We need a mount for the two shock absorbers that stop our rotary table. Datum: the table's axis, on the body's top face; x along the body, y to the rear.

- Body: with its covers, reaches x ±63.5 and y 35. M6 threads, 8.5 mm deep, at (±42, 22).
- Absorbers: M10 x 1 cases along y, at x ±55, height 8; threaded from y 16.5 to 62. Each screws in and out by 2.9 mm for setting and is locked from the rear by a nut 14 mm across flats.
- Fixed ring round the axis: 67 mm across, 6.5 high. Above it the table turns, 65 mm across.
- Stop arm: at its furthest setting its edge reaches y 13.7 at x 42, and y 16.4 near x 55.
- Tools overhang the table at height 17; stay below.

Each stop pushes one absorber to the rear with 390 N. Yearly quantity: 3,000.

Both threads have to lie parallel and at one height, since they set the two end positions. So the bar is milled from 6061-T6 flat bar, with both threads cut in one set-up, then anodised.

It is 127 mm long like the body with its covers, 18.5 mm deep and 16.5 mm high, 0.5 mm under the tools. The absorbers are held over the full 18.5 mm of thread, and the nuts lock against the rear face.

The body's screw holes lie in front of the bar, so two lugs reach forward to them. They are 9 mm high, which keeps the 6 mm screw heads below the top. Their rounded fronts end at y 16.5, 2.8 mm from the arm at its furthest.

A stop acts 8 mm above the foot, a tipping moment of only 390 x 8 = 3.1 N m. Sideways, the nearer screw takes 390 x 97 / 84 = 450 N. The bar is pushed back against its screws before tightening, so it can't creep. A 34 mm radius clears the fixed ring by 0.5 mm.

CAD program (build123d, mm):

```python
"""Absorber bar. About the table's axis, with its foot at z = 0."""

import math
from build123d import *

LENGTH = 127
HEIGHT = 40
EDGE = 0.5  # chamfer on the four upright corners at the bar's ends
MOUNT_X = 42
AUX_Y = 22
M2 = (2, 0.4, 1.6)
M4 = (4, 0.7, 3.3)
M5 = (5, 0.8, 4.2)
M6 = (6, 1, 5)
M10_FINE = (10, 1, 9)
CLEAR = {M2: 2.4, M4: 4.5, M5: 5.5, M6: 6.6}
MOUTH = 0.3  # countersink beyond a thread or a fitted hole
RING_D = 67
STRIKE_R = 55
BAR_FRONT, BAR_BACK, BAR_H = 28.5, 47, 16.5
BAR_RELIEF_D = RING_D + 1
LUG_R, LUG_H, LUG_SLOPE, LUG_FILLET, PAD_Y = 5.5, 9, 60, 6, 27.3
ABSORBER_Z = 48
SIDES = (-1, 1)


def polar(radius, angle):
    return radius * math.cos(math.radians(angle)), radius * math.sin(math.radians(angle))


def turned(profile, axis=Axis.Z):
    """A solid of revolution from (radius, height) corners."""
    with BuildPart() as solid:
        with BuildSketch(Plane.XZ):
            Polygon(*(profile if axis == Axis.Z else [(h, r) for r, h in profile]), align=None)
        revolve(axis=axis)
    return solid.part


def bored(d, depth, mouth=MOUTH, both=False):
    """A flat-bottomed or through hole with a lead-in, from z = 0 downward."""
    foot = [(d / 2, mouth - depth), (d / 2 + mouth, -depth)] if both else [(d / 2, -depth)]
    return turned([(0, 0), (d / 2 + mouth, 0), (d / 2, -mouth), *foot, (0, -depth)])


def bar_outline():
    tangent = (MOUNT_X + polar(LUG_R, 270 - LUG_SLOPE)[0], AUX_Y + polar(LUG_R, 270 - LUG_SLOPE)[1])
    root = (tangent[0] - (BAR_FRONT - tangent[1]) / math.tan(math.radians(LUG_SLOPE)), BAR_FRONT)
    with BuildSketch() as outline:
        with BuildLine():
            FilletPolyline((0, BAR_FRONT), root, tangent, radius=LUG_FILLET)
            ThreePointArc(tangent, (MOUNT_X, AUX_Y - LUG_R), (MOUNT_X + LUG_R, AUX_Y))
            Polyline((MOUNT_X + LUG_R, AUX_Y), (MOUNT_X + LUG_R, BAR_FRONT), (LENGTH / 2, BAR_FRONT), (LENGTH / 2, BAR_BACK), (0, BAR_BACK))
            mirror(about=Plane.YZ)
        make_face()
        ends = outline.vertices().group_by(Axis.X)
        chamfer(ends[0] + ends[-1], EDGE)
        Circle(BAR_RELIEF_D / 2, mode=Mode.SUBTRACT)
    return outline.sketch


with BuildPart() as bar:
    with BuildSketch():
        add(bar_outline())
    extrude(amount=BAR_H)
    with Locations((0, PAD_Y, LUG_H)):
        Box(LENGTH, PAD_Y, BAR_H, align=(Align.CENTER, Align.MAX, Align.MIN), mode=Mode.SUBTRACT)
    with Locations(*[(s * MOUNT_X, AUX_Y, LUG_H) for s in SIDES]):
        Hole(CLEAR[M6] / 2)
    with Locations(Plane.XZ.offset(-BAR_FRONT)):
        with Locations(*[(s * STRIKE_R, ABSORBER_Z - HEIGHT) for s in SIDES]):
            add(bored(M10_FINE[0], BAR_BACK - BAR_FRONT), mode=Mode.SUBTRACT)

result = bar.part
```
